Design the body that hangs from a robot's forearm, carries the tool drive and is held level by a rod.

Datum: the wrist pivot, midway across the forearm. The forearm's tip is 82 mm wide with a 38 mm radius and swings from 40° above level to 88° below. A pivot shaft and a cap, both 30 mm, hold the body at either side.

The rod's pin is 120 mm forward and 158 up. Its 25 mm body goes through from 47 to 67 mm sideways, and its flange is 56 mm, held on the 47 mm face by three M5 on 36. The tool axis is 125 mm forward. A reducer seats from below at 79 mm down: pilot 80, eight M5 on 104. Its motor stands 33 mm above that seat: 60 mm square, pilot 50, four M5 on 70. Both need grease-tight seats. Straight behind the tool axis, a 6 mm dowel on the 104 circle clocks the reducer, and a 6 mm pin at 63 mm zeroes the tool flange. One M4 from below, 70 mm forward of the pivot and 46 mm to the side away from the rod, holds the vacuum line's coupling.

If the forearm runs away, a 30 mm buffer on it strikes the body 95 mm from the pivot, 56 mm sideways, with 14 kN; the rod, 85 mm sideways and by then 125 mm from the pivot, pulls back with 10.6 kN. 300 yearly, and every gram loads the shoulder.

Fork, drive housing and lever in one piece mean one casting, in A356-T6 for weight. Sand suits 300 a year. The mould parts through the lever, 57 mm sideways, and one core forms the fork.

The fork stays as cast: 88 mm wide, so 3 mm clear at each side of the forearm, with its floor 46 mm from the pivot against the tip's 38. Both 30 mm pivot bores are cut in line through the 23 mm cheeks.

A tower 16 mm thick, with a window, rises to the rod's pin, where a boss makes it 20 mm. Alone its edge would be a narrow target for the buffer, so a rib runs along it, 23 mm wide and 14 deep.

The underside is milled flat for the reducer. Above it a 69 mm square pocket takes the motor. The motor's seat has an O-ring groove in its face, and the reducer's bore has a lead-in cone for its ring. Grease enters from one side and vents at the other.

CAD program (CadQuery, mm):

```python
"""Wrist body."""

import math
import cadquery as cq

TOOL_X = -125  # the flange axis, from the wrist pivot
FRONT_LEVER = (-120, 158)  # x, z of the rod's pin, from the wrist pivot; forward is -x
ROD_Y = 85  # plane of the levelling rod
LEVER = 20  # thickness of the tower at the rod's pin
ROD_GAP = 18  # from the rod's plane to the tower's face there
INNER_Y = ROD_Y - ROD_GAP  # far face of the tower at the pin, and of the cheek's boss
DRAFT = 1.5
LEAD_IN = 0.5
PITCH = {3: 0.5, 4: 0.7, 5: 0.8, 6: 1, 8: 1.25, 10: 1.5, 12: 1.75, 16: 2}
POINT = 0.3  # a drill's point, in diameters
RING_CORD, RING_GROOVE, RING_DEEP = 2, 2.65, 1.6  # static O-rings, squeezed by a fifth
RING_LEAD, RING_LEAD_ANGLE = 1, 30  # the cone that leads an O-ring into its bore
RING_LEAD_DEEP = RING_LEAD / math.tan(math.radians(RING_LEAD_ANGLE))
DOWEL = 6
DOWEL_IN = 9
Y, Z = cq.Vector(0, 1, 0), cq.Vector(0, 0, 1)


class Holes:
    """Like holes: their mouths, the way in, size and depth. kind: drill, tap, ream, sink (flat bottom), seat (bored H7, with a lead-in), seal (a seat for a pilot with an O-ring)
    or groove (in a face, for an O-ring)."""

    def __init__(self, at, way, d, depth, kind="drill", through=False, fine=0, spare=1.5):
        self.at = at
        self.way = way
        self.d = d
        self.depth = depth
        self.kind = kind
        self.through = through
        self.fine = fine
        self.spare = spare  # the drill goes so far beyond the reamer

    @property
    def pitch(self):
        return self.fine or PITCH[self.d]

    @property
    def drill(self):
        """Size of the drill that goes first."""
        return round(self.d - self.pitch + 0.001, 1) if self.kind == "tap" else round(self.d - 0.2, 1) if self.kind == "ream" else self.d

    @property
    def drilled(self):
        """Depth of that drill's full diameter."""
        return self.depth + (0 if self.through else 3 * self.pitch if self.kind == "tap" else self.spare if self.kind == "ream" else 0)


def around(d, count, start=0.0):
    """Points on a bolt circle."""
    return [(d / 2 * math.cos(a), d / 2 * math.sin(a)) for a in (math.radians(start + 360 * k / count) for k in range(count))]


def grid(width, height):
    """The four corners of a rectangle."""
    return [(a * width / 2, b * height / 2) for a in (-1, 1) for b in (-1, 1)]


def on_y(y, points, centre=(0, 0)):
    return [cq.Vector(centre[0] + u, y, centre[1] + v) for u, v in points]


def on_z(z, points, centre=(0, 0)):
    return [cq.Vector(centre[0] + u, centre[1] + v, z) for u, v in points]


def facing(at, way):
    """A place whose z axis points along way, and whose x axis stays along x."""
    return cq.Location(cq.Plane(origin=at, xDir=(1, 0, 0), normal=way))


def dowel_seats(at, way):
    """Reamed so that the dowels are a press fit."""
    return Holes(at, way, DOWEL - PRESS, DOWEL_IN, "ream")


def turned(outline):
    """A body of revolution about z from an outline of (radius, z)."""
    return cq.Workplane("XZ").polyline(outline).close().revolve(360, (0, 0, 0), (0, 1, 0))


def cut_holes(body, *rows):
    """Cuts the rows of holes into the body."""
    for h in rows:
        r, small = h.d / 2, h.drill / 2
        wall = {"seat": [(r + LEAD_IN, 0), (r, LEAD_IN)], "seal": [(r + RING_LEAD, 0), (r, RING_LEAD_DEEP)]}.get(h.kind, [(r, 0)])
        if h.through or h.kind in ("sink", "seat", "seal"):
            floor = [(r, h.depth), (0, h.depth)]
        else:
            floor = [(r, h.depth), (small, h.depth), (small, h.drilled), (0, h.drilled + POINT * h.drill)]
        outline = [(r + u, h.depth / 2 + v) for u, v in (grid(RING_GROOVE, h.depth)[k] for k in (0, 2, 3, 1))] if h.kind == "groove" else [(0, 0), *wall, *floor]
        tool = turned(list(dict.fromkeys(outline))).val()
        for p in h.at:
            body = body.cut(cq.Workplane(obj=tool.moved(facing(p, h.way))))
    return body


def belt(circles, y):
    """The outline, in the plane at y, that runs anticlockwise round circles (x, z, radius); a negative radius is a hollow."""
    plane = cq.Workplane("XZ", origin=(0, y, 0))
    if len(circles) == 1:
        u, v, r = circles[0]
        return plane.moveTo(u, v).circle(r).val()
    runs = []
    for (u0, v0, r0), (u1, v1, r1) in zip(circles, circles[1:] + circles[:1]):
        a = math.atan2(v1 - v0, u1 - u0) + math.asin((r0 - r1) / math.hypot(u1 - u0, v1 - v0))
        su, sv = math.sin(a), -math.cos(a)
        runs.append(((u0 + su * r0, v0 + sv * r0), (u1 + su * r1, v1 + sv * r1)))
    outline = plane.moveTo(*runs[0][0])
    for (_, b), (c, _) in zip(runs, runs[1:] + runs[:1]):
        outline = outline.lineTo(*b).tangentArcPoint(c, relative=False)
    return outline.close().val()


def rounded(corners):
    """The corner circles of an anticlockwise polygon of corners (u, v, radius)."""
    circles = []
    for before, (u, v, r), after in zip(corners[-1:] + corners[:-1], corners, corners[1:] + corners[:1]):
        here = cq.Vector(u, v)
        a, b = (cq.Vector(*before[:2]) - here).normalized(), (cq.Vector(*after[:2]) - here).normalized()
        centre = here + (a + b).normalized() * (r / math.sin(a.getAngle(b) / 2))
        circles.append((centre.x, centre.y, math.copysign(r, b.cross(a).z)))
    return circles


def oblong(u0, v0, u1, v1, r):
    return rounded([(u0, v0, r), (u1, v0, r), (u1, v1, r), (u0, v1, r)])


def disc(d, centre=(0, 0)):
    return [(*centre, d / 2)]


def slab(circles, y0, y1, edge=0.0, draft=DRAFT):
    """A belt round circles in x and z, drawn from y0 to y1 with the mould's draft, its far edge rounded."""
    inset = abs(y1 - y0) * math.tan(math.radians(draft))
    far = [(u, v, r - inset) for u, v, r in circles]
    body = cq.Workplane(obj=cq.Solid.makeLoft([belt(circles, y0), belt(far, y1)], True))
    if edge:
        body = body.faces(">Y" if y1 > y0 else "<Y").edges().fillet(edge)
    return body


class Motor:
    def __init__(self, pilot, bolts):
        self.pilot = pilot
        self.bolts = bolts


MOTOR_60 = Motor(50, 70)
MOTOR_RING = 4  # the motors' pilots are plain: each flange seals on an O-ring in the face of its seat, whose bore is so much wider than the pilot
PRESS = 0.02  # a bore is so much smaller than what is pressed into it
WAVE_PILOT = 80
WAVE_BOLTS = 104
SEAL_SHAFT = 30


def motor_circle(motor):
    return around(motor.bolts, 4, 45)


def motor_groove(motor, at, way):
    """The ring lies against the groove's outer wall, where the grease pushes it."""
    return Holes(at, way, motor.pilot + MOTOR_RING + 2 * RING_CORD - RING_GROOVE, RING_DEEP, "groove")


LUG_Y = INNER_Y - LEVER
STOCK = 3  # left on the casting's faces that are machined; the as-cast fork clears the forearm by as much at each side
LEVER_R = 33
PIN_BODY = 25
PIN_FLANGE = 56
PIN_CIRCLE = around(36, 3, 90)


def pin_holes(at, y, way):
    """The bore and three tapped holes for a rod pin whose flange lies at y."""
    return Holes(on_y(y, [at]), way, PIN_BODY, LEVER, "seat", True), Holes(on_y(y, PIN_CIRCLE, at), way, 5, 11, "tap")


CAP_D = 72
FORE_PAD = 41
FORE_TIP = 38
TOWER_RIB_ANGLE = 117
WRIST_MID = INNER_Y - LEVER / 2  # the tower's middle, where the mould parts
WRIST_TOP, WRIST_LOW, WRIST_FRONT = -34, -83, TOOL_X - 70
WRIST_SEAT = -79  # the underside is milled flat here, for the reducer's flange
WRIST_MOTOR_Z = -46
WRIST_GAP = FORE_PAD + STOCK  # the fork stays as cast
WRIST_CHEEK = INNER_Y - 2  # as cast, beside the machined bosses
WRIST_BLOCK = [(WRIST_FRONT + 8, WRIST_TOP - 8, 8), (WRIST_FRONT + 8, WRIST_LOW + 8, 8), (-70, WRIST_LOW + 24, 24), (0, 0, FORE_TIP), (-70, WRIST_TOP + 30, -30)]
WRIST_TOWER = [(*FRONT_LEVER, LEVER_R), (WRIST_FRONT + 12, WRIST_TOP - 12, 10), (-64, WRIST_TOP - 14, 12), (0, 0, FORE_TIP - 3), (-2, 68, -30)]
WRIST_WINDOW = [(-116, 126, 11), (-168, -26, 10), (-84, -26, 10), (-44, 10, 14)]
TOWER_RIB, TOWER_RIB_Y = (74, 0, 160, 14, 3), (42, WRIST_CHEEK)  # along the tower's rear edge; the forearm's buffer meets it
WRIST_FORK = 46  # the fork's floor, from the pivot
WRIST_CORNER = 46  # the near front corner is round
TOOL = (TOOL_X, 0)
WRIST_PIVOT = [Holes(on_y(-way.y * INNER_Y, [(0, 0)]), way, SEAL_SHAFT, INNER_Y - WRIST_GAP, "seat", True) for way in (Y, -Y)]
WRIST_MOTOR_ROOM = (69, 10)  # a square pocket: side and corner
WRIST_MOTOR_SEAT = Holes(on_z(WRIST_MOTOR_Z, [TOOL]), -Z, MOTOR_60.pilot, WRIST_MOTOR_Z - WRIST_SEAT, "seat", True)
WRIST_MOTOR_GROOVE = motor_groove(MOTOR_60, WRIST_MOTOR_SEAT.at, -Z)
WRIST_MOTOR_SCREWS = Holes(on_z(WRIST_MOTOR_Z, motor_circle(MOTOR_60), TOOL), -Z, 5, 12, "tap")
WRIST_WAVE_SEAT = Holes(on_z(WRIST_SEAT, [TOOL]), Z, WAVE_PILOT, 7, "seal")
WRIST_WAVE_SCREWS = Holes(on_z(WRIST_SEAT, around(WAVE_BOLTS, 8, 22.5), TOOL), Z, 5, 14, "tap")
WRIST_GREASE_Z = -56
WRIST_NIPPLE = Holes(on_y(-WRIST_CHEEK, [(TOOL_X, WRIST_GREASE_Z)]), Y, 6, 10, "tap")
WRIST_GREASE = Holes(WRIST_NIPPLE.at, Y, 5, WRIST_CHEEK - MOTOR_60.pilot / 2 + 2, through=True)
WRIST_VENT = Holes(on_y(WRIST_CHEEK, [(TOOL_X, WRIST_GREASE_Z)]), -Y, 8, 10, "tap", fine=1)
WRIST_VENT_WAY = Holes(WRIST_VENT.at, -Y, WRIST_GREASE.d, WRIST_GREASE.depth, through=True)
WRIST_DOWEL = dowel_seats(on_z(WRIST_SEAT, around(WAVE_BOLTS, 1), TOOL), Z)
FLANGE_ZERO_R = 63
WRIST_ZERO = Holes(on_z(WRIST_SEAT, around(2 * FLANGE_ZERO_R, 1), TOOL), Z, 6, 8, "ream")
WRIST_UNION = Holes(on_z(WRIST_SEAT, [(-70, -46)]), Z, 4, 9, "tap")  # holds the vacuum line's coupling


def wrist_body():
    """The outside of the casting with the fork's gap still filled."""
    body = slab(WRIST_BLOCK, WRIST_MID, WRIST_CHEEK, 3, 1).union(slab(WRIST_BLOCK, WRIST_MID, -WRIST_CHEEK, 3, 1))
    corner = (
        cq.Sketch()
        .rect(2 * WRIST_CORNER + 2, 2 * WRIST_CORNER)
        .push([(WRIST_CORNER + 1, WRIST_CORNER)])
        .circle(WRIST_CORNER, mode="s")
    )
    body = body.cut(
        cq.Workplane("XY", origin=(WRIST_FRONT, -WRIST_CHEEK, WRIST_LOW - 5))
        .placeSketch(corner)
        .extrude(WRIST_TOP - WRIST_LOW + 10)
    )
    for way in (-1, 1):
        face = WRIST_MID + way * (WRIST_CHEEK - WRIST_MID)
        rib = slab(oblong(*TOWER_RIB), WRIST_MID, TOWER_RIB_Y[way > 0], 1)
        body = (
            body.union(slab(WRIST_TOWER, WRIST_MID, face, 3, 3))
            .cut(slab(rounded(WRIST_WINDOW), face, WRIST_MID, draft=3))
            .union(slab(disc(PIN_FLANGE + 4, FRONT_LEVER), WRIST_MID, WRIST_MID + way * LEVER / 2, draft=3))
            .union(rib.rotate((0, 0, 0), (0, -1, 0), TOWER_RIB_ANGLE))
            .union(slab(disc(CAP_D - 8), way * WRIST_CHEEK, way * INNER_Y, draft=5))
        )
    return body


def wrist_hollow(reach=FORE_TIP + 4):
    """The core between the cheeks."""
    return (
        cq.Workplane("XY")
        .box(reach + 10 + WRIST_FORK, 2 * WRIST_GAP, 2 * reach - FORE_TIP - WRIST_LOW, centered=(False, True, False))
        .edges("|Z")
        .fillet(5)
        .translate((-WRIST_FORK, 0, WRIST_LOW - reach + FORE_TIP))
    )


underside = cq.Workplane("XY", origin=(*TOOL, WRIST_SEAT)).rect(400, 400).extrude(-20)
motor_room = (
    cq.Workplane("XY", origin=(*TOOL, WRIST_MOTOR_Z))
    .rect(WRIST_MOTOR_ROOM[0], WRIST_MOTOR_ROOM[0])
    .extrude(WRIST_TOP + 1 - WRIST_MOTOR_Z)
    .edges("|Z")
    .fillet(WRIST_MOTOR_ROOM[1])
)
wrist = wrist_body().cut(wrist_hollow()).cut(underside).cut(motor_room)
wrist = cut_holes(wrist, *WRIST_PIVOT, *pin_holes(FRONT_LEVER, LUG_Y, Y), WRIST_MOTOR_SEAT, WRIST_MOTOR_GROOVE, WRIST_MOTOR_SCREWS, WRIST_WAVE_SEAT, WRIST_WAVE_SCREWS,
                  WRIST_GREASE, WRIST_NIPPLE, WRIST_VENT_WAY, WRIST_VENT, WRIST_DOWEL, WRIST_ZERO, WRIST_UNION)

result = wrist
```
